The middle of an underwater vehicle's back needs a cover that keeps its foam out of harm's way and lets trapped air escape, since this is the highest part of the hull. It fits between two upright plates whose inner faces are 126 apart. Heights count from the hull's level axis. Each plate has two 3.4 mm screw holes, 50 ahead of and behind the middle, at height 112. Covers fore and aft begin about 70 from the middle. Their ridge follows an arc of 462.6 radius that peaks at 125 over the middle; across, they fall 2.5 toward edges rounded to 5. Foam below rises to 120, but only to 117 within 6 of each plate, with pockets 17 wide and 12 deep round the screws. A carrying handle passes over the middle, its lowest point at 155, and fingers must fit under it. It meets fresh and salt water, sun and knocks, and 40 are needed a year.

The shape is doubly curved and only 40 are made a year, so I print it in PA12, smooth it and paint it.

The skin is 2 mm thick and 140 long and continues the neighbours' arc and rounded edges. It is 125.4 wide, which leaves 0.3 to each plate. The long edges roll down only a little, because the plates already close the sides.

Four bosses, 8 wide and 11 deep, hang from the skin into the foam's pockets. Each ends in a small pad that bears on its plate, so the screws pull against solid material and not across the 0.3 gap. They take thread-forming screws in 2.3 mm pilot holes.

Air gathers at the top, so a hollow cap, 52 across, rises there to 133, with two slots of 30 by 3.5 through its roof. That leaves 22 under the handle's lowest point, which is tight for a gloved hand.

CAD program (build123d, mm):

```python
"""Mid cover."""

from build123d import *

PILOT = {2.2: 1.7, 2.9: 2.3, 4.2: 3.3}  # for thread-forming screws
SIGNS = (1, -1)
RIGHT = (1, 0, 0)
BASE = (Align.CENTER, Align.CENTER, Align.MIN)
HANG = (Align.CENTER, Align.CENTER, Align.MAX)


def facing(at, way, x_dir=None):
    """A place whose z points along way."""
    return Location(Plane(origin=at, x_dir=x_dir, z_dir=way))


SPINE = 63  # half the room between the cheeks, which are the two upright plates
NOSE = 215  # from the hull's centre to the far end of the cover ahead
FACE = 67  # half the height of the plates that close the hull's ends
CHEEK_T = 5
CHEEK_OUT = SPINE + CHEEK_T
CHEEK_SHOULDER = 72
WALL = 2
SEAM = 0.3  # between printed pieces and what they meet
HULL_R = 214
COVER_TOP, COVER_CROWN, COVER_BLEND, COVER_T, COVER_SPLIT = 125, 2.5, 5, 2, 70
COVER_R = (NOSE**2 + (COVER_TOP - CHEEK_SHOULDER) ** 2) / (2 * (COVER_TOP - CHEEK_SHOULDER))
MID_COVER_SCREWS = ((-50, 112), (50, 112))
COVER_BOSS_D, COVER_BOSS_L = 8, 11
CAP_D, CAP_TOP = 52, 133  # the raised cap amidships
CAP_VENT_X, CAP_VENT = 14, (30, 3.5)  # two slots in it let the air out


def cover_body(sunk):
    """All that lies under the top covers' crowned skin, sunk by so much; the skin's long edges are rolled down."""
    half, top = SPINE - SEAM - sunk, COVER_R - sunk
    with BuildPart() as body:
        with BuildSketch(Plane.XZ.shift_origin((0, 0, COVER_TOP - COVER_R))) as section:
            with BuildLine():
                ThreePointArc((-half, top - COVER_CROWN), (0, top), (half, top - COVER_CROWN))
                Polyline((half, top - COVER_CROWN), (half, top - 80), (-half, top - 80), (-half, top - COVER_CROWN))
            make_face()
            fillet(section.vertices().group_by(Axis.Y)[-1], COVER_BLEND - sunk)
            if sunk:
                with Locations((0, COVER_R - COVER_CROWN - COVER_BLEND)):
                    Rectangle(2 * CHEEK_OUT, 80, align=(Align.CENTER, Align.MAX))
        revolve(axis=Axis((0, 0, COVER_TOP - COVER_R), RIGHT))
    return body.part


def cover(start, end, screws, nose):
    """A length of the top cover, with a boss for each screw through the cheeks."""
    with BuildPart() as room:
        add(cover_body(COVER_T))
        with Locations((0, start + nose, 0)):
            Box(2 * HULL_R, 2 * HULL_R, 2 * HULL_R, align=(Align.CENTER, Align.MIN, Align.MIN), mode=Mode.INTERSECT)
        for s in SIGNS:
            with BuildSketch(Plane.YZ.offset(s * SPINE)):
                with Locations(*[(y, z + 10) for y, z in screws]):
                    SlotCenterToCenter(20, COVER_BOSS_D, rotation=90)
            extrude(amount=COVER_BOSS_L, both=True, mode=Mode.SUBTRACT)
    with BuildPart() as skin:
        add(cover_body(0))
        with Locations((0, start, FACE + SEAM)):
            Box(2 * HULL_R, end - start, HULL_R, align=(Align.CENTER, Align.MIN, Align.MIN), mode=Mode.INTERSECT)
        add(room.part, mode=Mode.SUBTRACT)
        for s in SIGNS:  # the bosses bear on the cheeks
            with Locations(*[facing((s * SPINE, y, z), (s, 0, 0)) for y, z in screws]):
                Cylinder(COVER_BOSS_D / 2 - 0.5, 1, align=HANG)
                Hole(PILOT[2.9] / 2, COVER_BOSS_L - 1.5)
    return skin.part


with BuildPart() as hood:
    add(cover(-COVER_SPLIT, COVER_SPLIT, MID_COVER_SCREWS, -1))
    with Locations((0, 0, CAP_TOP)):
        Cylinder(CAP_D / 2, CAP_TOP - COVER_TOP + 2, align=HANG)
    fillet(hood.edges().group_by(Axis.Z)[-1], 1.5)
    Cylinder(CAP_D / 2 - WALL, CAP_TOP - WALL, align=BASE, mode=Mode.SUBTRACT)
    with BuildSketch():
        with Locations(*[(s * CAP_VENT_X, 0) for s in SIGNS]):
            SlotOverall(*CAP_VENT, rotation=90)
    extrude(amount=CAP_TOP, mode=Mode.SUBTRACT)

result = hood.part
```
